This is one blade of a two-blade drone rotor that turns clockwise seen from above, at 2,040 rpm in hover and 2,750 rpm at most. It swings on a vertical pivot 46 mm from the shaft, between washers 16 mm apart. Folded 90° either way, the side of its root stops against blocks on the hub, 22 mm from the pivot. The neighbouring rotor's shaft is 1,464 mm away and turns the same size of rotor. A metal eye on the pivot takes the 7.8 kN pull; its flat tang reaches 120 mm into the blade, up to about 50 mm wide, and thins from 6 to 1.2 mm. The blade lifts about 120 N in hover and 220 N at full speed, in rain and at 20 m/s forward speed. Supply 800 a year.

Stiffness and repeatable weight decide this blade. It is moulded over the metal eye in PPS-GF40, which water doesn't soften. I estimate no flutter below 3,100 rpm; that and root fatigue need a whirl test, since the resin is brittle.

The blade reaches 640 mm from the pivot. The rotor radius is then 686 mm, and neighbouring tips clear by 92 mm. The root is 44 mm across, so that its sides meet the hub's blocks, and 16 mm thick to fill the space between the washers.

Beyond it the blade stays nearly flat as far as the tang's end, so the metal needs no twist. Pitch then rises to 15° at 200 mm and falls to 7° at the tip. The chord narrows from 82 mm at 200 mm to 29 mm at the tip. The outer edges are 0.9 mm thick, so that they fill in the mould. Nearer the root the edges are up to 14 mm high, and upright faces of that height would scrape along the mould as the blade comes out. So the edges lean in by 1° each way from the parting line, measured across the blade, which takes off 0.12 mm at most.

CAD program (build123d, mm):

```python
"""Upper blade."""

import math
from collections import namedtuple
from functools import cache
from itertools import pairwise
from build123d import *

DRAFT = 1  # on the root's sides and the blade's edges; the mould draws along z
BLADE_ROOT_R = 22
BLADE_ROOT_T = 16
EYE_D, EYE_R, EYE_T, EYE_STEP = 18, 19, 6, 26  # a metal eye, moulded into the root
TANG_END, TANG_TIP_W, TANG_TIP_T = 120, 18, 1.2  # its tang thins evenly, so that the stiffness runs out without a step
TANG_WIDEST, TANG_W = 92, 50  # it widens with the blade, and leaves no plastic over 6 thick
TANG_HOLE, TANG_ROWS = 4, {32: (-12, -4, 4, 12), 44: (-11, 0, 11), 56: (-7, 7), 112: (-6, 6)}  # the plastic runs through it, clear of where it bends most
SLEEVE_D = 14
BLADE_ROWS = [  # from the pivot: leading edge, trailing edge, thickness, pitch angle, rise, thickness of the edges. The twist begins at 85 and is still only 2.5 degrees at the flat tang's end
    (18, 21.4, -21.4, 15, 0, 0, 14), (50, 23, -24, 13, 0, 0, 7), (85, 27, -37, 7.3, 0, 0, 4.8), (125, 34, -49, 5.5, 3, -0.4, 4.2), (200, 35, -47, 5.8, 15, 1, 0.9), (330, 34, -39, 5.7, 12, 12, 0.9),
    (470, 30, -31, 4.8, 9.5, 14.5, 0.9), (580, 21, -24, 3.2, 8, 12, 0.9), (640, 7, -22, 2.2, 7, 8, 0.9)]  # no flutter below 3100 rpm; the root bears 17 +- 15 MPa at 20 m/s
BLADE_SECTIONS = 40
BLADE_CAMBER, BLADE_GATE = 0.03, 0.3
UP = (0, 0, 1)
DOWN = (0, 0, -1)
EAST = (1, 0, 0)
SOUTH = (0, -1, 0)
PITCH = {3: 0.5, 4: 0.7, 5: 0.8, 6: 1, 8: 1.25, 12: 1.5}
SIDES = (-1, 1)


def tan(degrees):
    return math.tan(math.radians(degrees))


Bore = namedtuple("Bore", "kind d at way depth blind")


def holes(kind, d, spots, way, depth, blind=False):
    """Holes of one size that start at the spots: "drill", "tap", "ream" or "flat" (a counterbore)."""
    return [Bore(kind, d, Vector(at), Vector(way), depth, blind) for at in spots]


def rod(d, at, way, length, mode=Mode.ADD):
    add(Solid.make_cylinder(d / 2, length, Plane(at, z_dir=way)), mode=mode)


def drill(bores):
    """Cuts holes from the piece being built. A blind thread's core hole runs three pitches further, a blind reamed hole's 2."""
    tools = []
    for b in bores:
        tools.append(Solid.make_cylinder(b.d / 2, b.depth, Plane(b.at, z_dir=b.way)))
        if b.blind:
            core, beyond = (b.d - PITCH[b.d], 3 * PITCH[b.d]) if b.kind == "tap" else (round(b.d - 0.3, 1), 2)
            tools.append(Solid.make_cylinder(core / 2, b.depth + beyond, Plane(b.at, z_dir=b.way)))
    add(tools, mode=Mode.SUBTRACT)


def outline(corners, radius=0):
    """A face within the corners (x, y) or (x, y, radius)."""
    with BuildSketch(mode=Mode.PRIVATE) as face:
        Polygon(*[c[:2] for c in corners], align=None)
        for c in corners:
            if r := c[2] if len(c) > 2 else radius:
                fillet(face.vertices().sort_by_distance((*c[:2], 0))[0], r)
    return face.sketch


def prism(face, plane, start, end, mode=Mode.ADD):
    """Extrudes a flat face, laid on the plane, between two heights above it."""
    extrude(plane.offset(start) * face, amount=end - start, dir=plane.z_dir, mode=mode)


ALONG_Y = Plane((0, 0, 0), x_dir=EAST, z_dir=SOUTH)  # sketches in (x, z); heights run to -y


def blade_height(row, y):
    """The mean line's height at y."""
    x, lead, trail, thick, pitch, rise, edge = row
    u = (lead - y) / (lead - trail)
    return rise + y * tan(pitch) + 4 * BLADE_CAMBER * (lead - trail) * min(pitch / 7, 1) * u * (1 - u)


def blade_section(row):
    """Its edges lean in by the draft, both ways from the parting line."""
    x, lead, trail, thick, pitch, rise, edge = row
    stations = (0, 0.03, 0.12, 0.3, 0.55, 0.8, 1)
    fullness = (0, 0.6, 0.92, 1, 0.86, 0.4, 0)
    inset = edge / 2 * tan(DRAFT)
    ys, skins = [lead - inset + (trail - lead + 2 * inset) * u for u in stations], []
    for side in SIDES:
        points = [Vector(x, y, blade_height(row, y) + side * (edge + (thick - edge) * f) / 2) for y, f in zip(ys, fullness)]
        skins.append(Edge.make_spline(points, parameters=[u**0.7 for u in stations]))
    front, back = [Vector(x, y, blade_height(row, y) + edge / 100) for y in (lead, trail)]  # a hair above the root's parting edge, since solids whose edges all but touch may not unite
    return Wire([skins[0], Edge.make_line(skins[0] @ 1, back), Edge.make_line(back, skins[1] @ 1), skins[1].reversed(), Edge.make_line(skins[1] @ 0, front), Edge.make_line(front, skins[0] @ 0)])


def blade_rows():
    """Rows at even steps, on curves that pass through the given ones without overshooting."""
    rates = [[(v - u) / (b[0] - a[0]) for u, v in zip(a, b)] for a, b in pairwise(BLADE_ROWS)]
    slopes = [[1, 0, 0, 0, 0, 0, 0], *([2 * p * q / (p + q) if p * q > 0 else 0 for p, q in zip(a, b)] for a, b in pairwise(rates)), rates[-1]]
    for i in range(BLADE_SECTIONS):
        x = BLADE_ROWS[0][0] + (BLADE_ROWS[-1][0] - BLADE_ROWS[0][0]) * i / (BLADE_SECTIONS - 1)
        k = sum(row[0] < x for row in BLADE_ROWS[1:-1])
        h = BLADE_ROWS[k + 1][0] - BLADE_ROWS[k][0]
        t = (x - BLADE_ROWS[k][0]) / h
        yield [(1 + 2 * t) * (1 - t) ** 2 * a + t * (1 - t) ** 2 * h * p + t * t * (3 - 2 * t) * b + t * t * (t - 1) * h * q for a, b, p, q in zip(*BLADE_ROWS[k:k + 2], *slopes[k:k + 2])]


EYE_H, EYE_BORE = BLADE_ROOT_T / 2, SLEEVE_D + 0.03
EYE_HOLES = [*holes("ream", EYE_BORE, [(0, 0, EYE_H)], DOWN, BLADE_ROOT_T), *holes("drill", TANG_HOLE, [(x, y, EYE_T / 2) for x, lanes in TANG_ROWS.items() for y in lanes], DOWN, EYE_T)]


def make_blade_eye():
    """Takes the blade's pull of 7.8 kN at full speed to the sleeve. The pips that centre its tang in the mould are left off"""
    plan, side = [(0, EYE_R), (EYE_STEP, EYE_R), (TANG_WIDEST, TANG_W / 2, 15), (TANG_END, TANG_TIP_W / 2, 7)], [(-EYE_R, EYE_T / 2), (EYE_STEP, EYE_T / 2), (TANG_END, TANG_TIP_T / 2)]
    with BuildPart() as part:
        rod(2 * EYE_R, (0, 0, -EYE_T / 2), UP, EYE_T)
        prism(outline([(x, -y, *radius) for x, y, *radius in plan] + plan[::-1]), Plane.XY, -EYE_T / 2, EYE_T / 2)
        prism(outline([(x, -z) for x, z in side] + side[::-1]), ALONG_Y, -TANG_W, TANG_W, Mode.INTERSECT)
        rod(EYE_D, (0, 0, -EYE_H), UP, BLADE_ROOT_T)
        drill(EYE_HOLES)
    return part.part


@cache
def blade_body():
    r = BLADE_ROOT_R
    with BuildSketch(mode=Mode.PRIVATE) as root:
        Circle(r)
        Rectangle(r, 2 * r, align=(Align.MIN, Align.CENTER))
        split(bisect_by=Plane.YZ.offset(BLADE_GATE - r))
    with BuildPart() as part:
        extrude(root.sketch, amount=EYE_H, both=True, taper=DRAFT)
        add(Solid.make_loft([blade_section(row) for row in blade_rows()]))
    return part.part


@cache
def make_lower_blade():
    """Turns anticlockwise, seen from above. It is of the other hand than the upper blade, so that the torques cancel"""
    with BuildPart() as part:
        add(blade_body())
        rod(EYE_D, (0, 0, -EYE_H), UP, BLADE_ROOT_T, Mode.SUBTRACT)
        add(make_blade_eye(), mode=Mode.SUBTRACT)
    return part.part


result = mirror(make_lower_blade(), Plane.XZ)
```
